Two kinds of pin in a robot's arm must not turn in their plates, or they would wear the holes. Each has a flat on its head, and I'd like one part that blocks both.

Shoulder pin: the head is 6 mm thick, and the flat is 28 mm from the pin's axis and 31 mm long. Cylinder pin: the head is 3 mm thick, and the flat is 12 mm from the axis and 21 mm long. In both cases the arm plate has an M5 thread on the flat's centre line, 15 mm beyond the flat. The plate is flat all round.

Friction in the bushes tries to turn the shoulder pin with about 15 Nm; the other pin sees less. The part sits on the outside of the arm, in rain and within reach of hands. There are two pins of each kind on a robot, so 120 parts a year.

Because the thread lies 15 mm from the flat on both pins, one small plate with one screw hole serves both. Its straight edge is cut 0.1 mm short of the flat, which leaves room for the coating. With the screw in the middle of its hole, a pin could turn by half a degree before it touches. The hole's play could let the plate sit 0.25 mm further back, and then it would be nearly 2 degrees. So the keeper is pushed up against the flat before it is fixed, and two spring pins hold it there.

That edge is 24 mm long with 1 mm corners. A long edge matters: 15 Nm at 11 mm from the middle is about 1.4 kN, and a shorter one would have to push harder. S355 steel takes that on its corner better than aluminium.

The screw alone wouldn't hold the shoulder pin still. The push on the keeper's corner is also 11 mm to the side of the screw, so the same 15 Nm tries to turn the keeper, and the friction of one M5 screw (4.5 kN x 0.15 x 4 mm on two faces) holds only about 5 Nm. Keeper and pin could then turn together by about 7 degrees each way before their edges jam, and the pin would still wear its hole. So the keeper has two 4 mm holes, 6 mm from the flat and 6 mm to each side of the centre line, for 4 x 8 mm spring pins of hardened stainless steel. They are driven in flush and reach 5 mm into the arm plate. Without any help from the screw, the harder pressed of the two carries about 1.9 kN (half of the 1.4 kN, and 15 Nm over the 12 mm between them), well under half of what would shear it.

I've asked the arm plate's designer for two 4 mm holes at each keeper, just through the 6 mm plate. They are drilled through the keeper's own holes once it is screwed down against the flat, so they line up, and the drill clears the powder out of the keeper's.

It is 3 mm thick, the same as the thinner of the two heads, so it doesn't stand above either. Away from the pin it tapers to 12 mm past the 5.5 mm screw hole, with 4 mm corners for the hands. It is laser cut from sheet and powder coated.

The model, in CadQuery:

```python
"""Pin keeper."""

import cadquery as cq

CLEAR = {3: 3.4, 4: 4.5, 5: 5.5, 6: 6.6, 8: 9, 10: 11}
KEEPER = (21, 24, 3)
KEEPER_SCREW = 15
SPRING_PIN_D, SPRING_PINS = 4, [(6, -6), (6, 6)]  # they stop the keeper from turning about its screw; the arm plate is drilled through their holes

length, width, t = KEEPER
part = (
    cq.Workplane("XY")
    .polyline([(0.1, -width / 2), (length, -width / 4), (length, width / 4), (0.1, width / 2)])
    .close()
    .extrude(t)
    .edges("|Z and <X")
    .fillet(1)
    .edges("|Z and >X")
    .fillet(4)
    .faces(">Z")
    .workplane(origin=(0, 0, 0))
    .pushPoints([(KEEPER_SCREW, 0)])
    .hole(CLEAR[5])
    .pushPoints(SPRING_PINS)
    .hole(SPRING_PIN_D)
)

result = part
```
